A robot's hand has a second gripper that points sideways. This part hangs it from the flat underside of the hand's main plate.

Take the gripper's axis as datum. The underside lies 52 mm from it. Four M5 screws come down through the main plate at 14 and 38 mm to each side of the axis, in line, reaching 12 mm into the part; two 5 mm dowels, at 26 mm to each side, reach in 6 mm.

The gripper is 92 mm across. It takes three M6 on a 74 mm circle at 60°, 180° and 300° from the direction of the main plate, entering 10 mm, and two 5 mm dowels on 62 mm at 0° and 240°.

A wrist housing sweeps past 48.3 mm behind the axis. Gripper and work weigh 6 kg, 115 mm out from the mounting face; a stop triples that load. Wet with coolant. 1,500 a year.

A stop that pulls the plate away from the main plate tips it on its back edge, 115 + 12 = 127 mm from the load. It then sees 3 × 6 × 9.81 × 0.127 = 22 Nm, which tries to peel it off the main plate. The edge screws decide the thickness. With M5 on the centre line of a 12 mm plate, the lever to its edge is 6 mm, so the four screws share 3.7 kN, about 930 N each. An M5 is tightened to several times that. On each side of the thread 3.5 mm of metal remain, and the plate itself sees only about 10 MPa.

The outline is a half circle of 47 mm radius round the gripper, running straight to the mounting edge. It covers the gripper's 46 mm radius and still passes the wrist housing by 1.3 mm. That gap can shear a finger, so with this hand the cell's safeguard stop must halt the arm before anyone reaches it.

I mill it from flat 6061 bar and drill the edge in a second set-up. At 1,500 a year a casting die would save little on so plain a shape. The M6 threads go right through. Anodising protects it from coolant.

The model, in build123d:

```python
"""Side plate, lying on its back: z is the gripper's axis, and x points to the main plate."""

from dataclasses import dataclass
from functools import cache
from build123d import *

LEAD_IN = 0.5
THREADS = {2: (0.4, 2.4, 3.8, 1.5), 2.5: (0.45, 2.9, 4.5, 2), 3: (0.5, 3.4, 5.5, 2.5), 4: (0.7, 4.5, 7, 3), 5: (0.8, 5.5, 8.5, 4),
           6: (1, 6.6, 10, 5), 8: (1.25, 9, 13, 6), 10: (1.5, 11, 16, 8), 12: (1.75, 13.5, 18, 10)}
SLOT_TRAVEL = 0.8
SIDE_T, SIDE_R, SIDE_DROP = 12, 47, 52
SIDE_SCREWS, SIDE_DOWELS = (-38, -14, 14, 38), (-26, 26)
GRIPPER_BOLT_R = 37
GRIPPER_DOWEL_R = 31
SIDE_CLOCK = 120


@dataclass
class Holes:
    """A pattern of like holes. Each place lies at a mouth, with its z pointing out of the metal."""

    name: str
    places: list
    d: float
    depth: float
    kind: str = "drill"  # or tap, ream, slot
    through: bool = False
    counterbore: tuple = None
    countersink: float = 0
    fine: float = 0
    travel: float = SLOT_TRAVEL  # between a slot's centres, along the place's x

    @property
    def pitch(self):
        return self.fine or THREADS[self.d][0]

    @property
    def core(self):
        return round(self.d - self.pitch, 2)

    @property
    def core_depth(self):
        return self.depth + (0 if self.through else 3 * self.pitch)


@cache
def slot_room(travel, width, depth):
    """What a slot takes away below its mouth, with the lead-in."""
    with BuildPart() as room:
        with BuildSketch(Plane.XY.offset(-LEAD_IN)):
            SlotCenterToCenter(travel, width + 2 * LEAD_IN)
        extrude(amount=2 * LEAD_IN)
        chamfer(room.edges().group_by(Axis.Z)[0], LEAD_IN)
        extrude(room.faces().sort_by(Axis.Z)[0], depth - LEAD_IN)
    return room.part


def drill(patterns):
    """Cuts hole patterns in the part being built."""
    for holes in patterns:
        if holes.kind == "slot":
            room = slot_room(holes.travel, holes.d, holes.depth + 0.5 * holes.through)
            with Locations(*holes.places):
                add(room, mode=Mode.SUBTRACT)
            continue
        steps = [(holes.d, holes.depth + 0.5 * holes.through)]
        if holes.kind == "tap" and not holes.through:
            steps.append((holes.core, holes.core_depth))
        if holes.counterbore:
            steps.append(holes.counterbore)
        with Locations(*holes.places):
            for d, depth in steps:
                Cylinder(d / 2, depth, align=BELOW, mode=Mode.SUBTRACT)
        if holes.countersink:
            mouth = holes.countersink / 2 + 0.5
            with Locations(*[place * Pos(0, 0, 0.5) for place in holes.places]):
                Cone(1, mouth, mouth - 1, align=BELOW, mode=Mode.SUBTRACT)


BELOW = (Align.CENTER, Align.CENTER, Align.MAX)
FLIP = Rot(180, 0, 0)


def bolt_circle(r, z, count, start=0, down=False):
    return [Rot(0, 0, start + 360 * k / count) * Pos(r, 0, z) * (FLIP if down else Pos()) for k in range(count)]


def gripper_mount(z, clock):
    return [Holes("gripper threads", bolt_circle(GRIPPER_BOLT_R, z, 3, clock + 60), 6, z, "tap", through=True),
            Holes("gripper dowel holes", bolt_circle(GRIPPER_DOWEL_R, z, 3, clock)[1:], 5, 6, "ream")]


def side_outline():
    with BuildSketch() as outline:
        Circle(SIDE_R)
        Rectangle(SIDE_DROP, 2 * SIDE_R, align=(Align.MIN, Align.CENTER))
    return outline.sketch


def side_plate_holes():
    edge = lambda ys: [Pos(SIDE_DROP, y, SIDE_T / 2) * Rot(0, 90, 0) for y in ys]
    return [*gripper_mount(SIDE_T, SIDE_CLOCK), Holes("edge threads", edge(SIDE_SCREWS), 5, 14, "tap"), Holes("edge dowel holes", edge(SIDE_DOWELS), 5, 6, "ream")]


with BuildPart() as plate:
    extrude(side_outline(), SIDE_T)
    drill(side_plate_holes())

result = plate.part
```
